The rear of a robot's elbow is open, and a motor and cables stand out of it. This part closes it against dust and oil mist. Measure from the elbow joint's axis height, y up, x across; depth counts backward from the link's rear face, which lies 52 mm behind that axis.

- Rear face: 90 wide, from y = −49.4 to 80.5, corner radii 16 at the top and 11 at the bottom.
- M3 threads, 9 deep, at (±37, 73) and (±38, −42.5).
- The motor is 38 square, centred at (−7, −5), and 25 deep. Cables reach a depth of about 16 at y = 37 and 11 at y = 61.
- As the elbow turns, it passes a fixed rubber stop whose nearest point is 102 from the joint's axis. Nothing may sweep beyond 101.
- The foam seal on the rear face needs a 1 mm gap.
- No load beyond knocks and handling. Make 500 a year.

A plain box deep enough for the motor would hit the stop. At 39 mm depth its top corner would lie √(91² + 80.5²) = 121 mm from the joint's axis.

So I keep the full depth only between y = −29 and 20, where the motor is. Above that the roof falls by 0.5 mm per mm, and with a 7 mm rounded edge the top corner sweeps just under 100 mm. Below, it falls by 0.9. Inside, 36.2 mm of depth leaves 11 mm behind the motor, and the cables also fit under the upper slope.

The part is an ABS moulding with 2.8 mm walls and 1.1° of draft, pulled straight backward.

Four corner notches take M3 x 16 screws, whose heads rest 8.5 mm from the link and leave 7.5 mm in the thread. A pad under each one meets the metal and keeps the seal's gap at 1 mm.

The model, in CadQuery:

```python
"""Elbow cover."""

import math
import cadquery as cq

DRAFT = math.tan(math.radians(1.1))  # draft of the moulded walls
COVER_WALL = 2.8
NOTCH_R = 3.4
NOTCH_WALL = 2.2
GASKET = 1
DEEP_GRIP = 8.5
BOSS_CORE = (4.6, 4.7)
ELBOW_COVER_DEPTH = 39
CLEAR = {3: 3.4, 4: 4.5, 5: 5.5, 6: 6.6, 8: 9}
ELBOW_SIDE = 45
ELBOW_EDGES = (16, 11)
ELBOW_FACETS = [(20, -0.5), (-29, 0.9)]  # y where each facet leaves the flat top, and its slope along y
ELBOW_SCREWS = [(37, 73, 45), (-37, 73, 135), (-38, -42.5, 225), (38, -42.5, 315)]


def outline(inset, z):
    """The cover's outline at height z."""
    top, bottom = (r - inset for r in ELBOW_EDGES)
    x, y0, y1 = ELBOW_SIDE - inset, -49.4 + inset, 80.5 - inset
    return (
        cq.Workplane("XY", origin=(0, 0, z))
        .moveTo(-x + bottom, y0)
        .lineTo(x - bottom, y0)
        .tangentArcPoint((x, y0 + bottom), relative=False)
        .lineTo(x, y1 - top)
        .tangentArcPoint((x - top, y1), relative=False)
        .lineTo(-x + top, y1)
        .tangentArcPoint((-x, y1 - top), relative=False)
        .lineTo(-x, y0 + bottom)
        .tangentArcPoint((-x + bottom, y0), relative=False)
        .close()
        .val()
    )


def drafted(z0, z1, inset=0.0):
    """The outline drawn out along z, with draft away from z = 0."""
    return cq.Solid.makeLoft([outline(inset + z * DRAFT, z) for z in (z0, z1)], True)


def around_roof(edge):
    """Whether an edge lies between the roof and the walls."""
    centre = edge.Center()
    return edge.BoundingBox().zmin > 5 and (abs(centre.x) > 1 or not -40 < centre.y < 60)


def faceted(z0, top, edge, wall=0.0):
    """A cover's body: drafted walls under a roof of flat facets. With a wall, the room inside it."""
    (back, fall), (front, rise) = ELBOW_FACETS

    def height(y, start, slope):
        return top + slope * (y - start) - wall * math.hypot(1, slope)

    def crease(start, slope):
        return start + wall * (math.hypot(1, slope) - 1) / slope

    roof = (
        cq.Workplane("YZ")
        .polyline([
            (-60, -50),
            (90, -50),
            (90, height(90, back, fall)),
            (crease(back, fall), top - wall),
            (crease(front, rise), top - wall),
            (-60, height(-60, front, rise)),
        ])
        .close()
        .extrude(60, both=True)
        .edges("|X and >Z")
        .fillet(12 - wall)
    )
    walls = cq.Workplane(obj=drafted(z0, top + 5, wall))
    return roof.intersect(walls).edges().filter(around_roof).fillet(edge - wall)


def slot(r, z0):
    """A notch for a screw head, open outward and wider toward its top."""
    wide = r + 40 * DRAFT
    return (
        cq.Workplane("XY", origin=(7, 0, z0))
        .slot2D(14 + 2 * r, 2 * r)
        .workplane(offset=40)
        .slot2D(14 + 2 * wide, 2 * wide)
        .loft(ruled=True)
    )


def at_screws(tool):
    """A copy of the tool at each screw."""
    copies = cq.Workplane("XY")
    for x, y, angle in ELBOW_SCREWS:
        copies = copies.add(tool.rotate((0, 0, 0), (0, 0, 1), angle).translate((x, y, 0)))
    return copies


def make_elbow_cover():
    """A shell with a notch in its rim for each screw head. Under each a pad stands on the link, and sets the gasket's gap."""
    outside = faceted(GASKET, ELBOW_COVER_DEPTH, 7)
    room = faceted(0, ELBOW_COVER_DEPTH, 7, COVER_WALL)
    cover = outside.cut(room.cut(at_screws(slot(NOTCH_R + NOTCH_WALL, -2))))

    pad = cq.Workplane(obj=cq.Solid.makeCone(NOTCH_R, NOTCH_R + GASKET * 2 * DRAFT, GASKET))
    cover = cover.union(at_screws(pad))
    cover = cover.cut(at_screws(slot(NOTCH_R, DEEP_GRIP)))

    hole = cq.Workplane("XY", origin=(0, 0, -1)).circle(CLEAR[3] / 2).extrude(DEEP_GRIP + 2)
    cover = cover.cut(at_screws(hole))

    # tall bosses are cored from the rim
    d, depth = BOSS_CORE
    length = GASKET + depth + 1
    core = cq.Workplane(obj=cq.Solid.makeCone(d / 2 + length * 2 * DRAFT, d / 2, length, cq.Vector(0, 0, -1)))
    return cover.cut(at_screws(core))


result = make_elbow_cover()
```
